- The driven arm of a walking robot's shin: it takes the knee servo's torque and carries it to the foot.
- From the knee axis, along the shin, in mm:
  - a nylon servo horn with one arm 1.5 thick, hub 7 across, tapering from 5.5 at the axis to 4 across at 15.5; an M2 screw goes through it into the shaft
  - the foot, a 3 thick plate standing square to the arm, its edge against it from 25.5 to 41.5, with tabs 3 x 3, 3 high, at 27.5 and 38.5 and a captive M3 nut at 33
  - the toe at 61
- Servo stall torque: 0.157 N m, either way.
- The horn must come free when its screw is undone.
- Dry floors. Make six a year.

At stall the toe pushes with 0.157 / 0.061 = 2.6 N, and the arm bends in its own plane, where even thin sheet is stiff. 3 mm MDF is enough. Routing is chosen because the horn needs a pocket, 1.5 mm deep with 0.1 mm of play. The horn drives through the pocket's walls and lifts out once its screw is gone.

The outline tapers from a 9 mm radius at the knee to 4.5 mm at 38 mm, as the bending moment falls toward the toe. The check is at the first mortise, 27.5 mm out: 2.6 N x 33.5 mm = 87 N mm on about 65 mm³ is 1.3 MPa, far below what MDF bears.

Two mortises take the foot's tabs and stop it turning; a countersunk M3 screw between them only clamps. The rounded end reaches 42.5 mm, which covers the foot's edge and leaves about 1.8 mm of board round the last mortise.

The model, in FreeCAD:

```python
"""Shin horn arm."""

import math
import FreeCAD as App
import Part
from FreeCAD import Vector

SHEET = 3
PLAY = 0.2  # of a tab in its mortise
HORN_PLAY = 0.1  # of a horn in its pocket
TAB = 3
LEAD_IN = 0.3
CORNER_R = 0.6  # inside corners and their reliefs, for a 1 mm router cutter
M3_HOLE = 3.2
M2_HOLE = 2.2
HEAD_D = 5.6
HORN_HUB_D = 7
HORN_ROOT_D = 5.5
HORN_TIP_D = 4
HORN_T = 1.5
KNEE_HORN_L = 15.5
LOBE_R = 9
LEG_TABS = 11
ARM_END_AT, ARM_END_R, FOOT_SCREW_AT = 38, 4.5, 33
RELIEF = CORNER_R / math.sqrt(2)


def mortise(length=TAB + PLAY, width=SHEET + PLAY):
    """A square hole with a cutter relief in each corner."""
    x, y = length / 2, width / 2
    arcs = []
    for sx, sy in ((1, 1), (-1, 1), (-1, -1), (1, -1)):
        start = Vector(sx * x, sy * (y - 2 * RELIEF), 0)
        end = Vector(sx * (x - 2 * RELIEF), sy * y, 0)
        if sx != sy:
            start, end = end, start
        arcs.append((start, Vector(sx * x, sy * y, 0), end))
    edges = []
    for i, (start, corner, end) in enumerate(arcs):
        edges.append(Part.Arc(start, corner, end).toShape())
        edges.append(Part.makeLine(end, arcs[(i + 1) % 4][0]))
    return Part.Face(Part.Wire(edges))


def taper(root_r, length, tip_r):
    """Two circles along x and the tangents between them."""
    lean = math.asin((root_r - tip_r) / length)
    normal = Vector(math.sin(lean), math.cos(lean), 0)
    root, tip = normal * root_r, Vector(length, 0, 0) + normal * tip_r
    root_low, tip_low = Vector(root.x, -root.y, 0), Vector(tip.x, -tip.y, 0)
    return Part.Face(Part.Wire([
        Part.Arc(root_low, Vector(-root_r, 0, 0), root).toShape(),
        Part.makeLine(root, tip),
        Part.Arc(tip, Vector(length + tip_r, 0, 0), tip_low).toShape(),
        Part.makeLine(tip_low, root_low),
    ]))


def horn_pocket(length, play=0):
    arm = taper((HORN_ROOT_D + play) / 2, length, (HORN_TIP_D + play) / 2).extrude(Vector(0, 0, HORN_T))
    hub = Part.makeCylinder((HORN_HUB_D + play) / 2, HORN_T)
    return arm.fuse(hub).removeSplitter().translated(Vector(0, 0, SHEET - HORN_T))


def rim(part, length):
    """The edges of the horn pocket's opening in the plate's upper face."""
    return [
        e for e in part.Edges
        if e.BoundBox.ZMin > SHEET - 0.01
        and e.BoundBox.XMin > -HORN_HUB_D
        and e.BoundBox.XMax < length + HORN_TIP_D
    ]


screw_at = FOOT_SCREW_AT
horn_length = KNEE_HORN_L

plate = taper(LOBE_R, ARM_END_AT, ARM_END_R).extrude(Vector(0, 0, SHEET))
for x in (screw_at - LEG_TABS / 2, screw_at + LEG_TABS / 2):
    plate = plate.cut(mortise().extrude(Vector(0, 0, SHEET)).translated(Vector(x, 0, 0)))

plate = plate.cut(horn_pocket(horn_length, HORN_PLAY))
plate = plate.makeChamfer(LEAD_IN, rim(plate, horn_length))

plate = plate.cut(Part.makeCylinder(M2_HOLE / 2, SHEET))

# 90 degree countersink, its head in the lower face
plate = plate.cut(Part.makeCylinder(M3_HOLE / 2, SHEET, Vector(screw_at, 0, 0)))
plate = plate.cut(Part.makeCone(HEAD_D / 2, M3_HOLE / 2, (HEAD_D - M3_HOLE) / 2, Vector(screw_at, 0, 0)))

result = plate
Part.show(result)
```
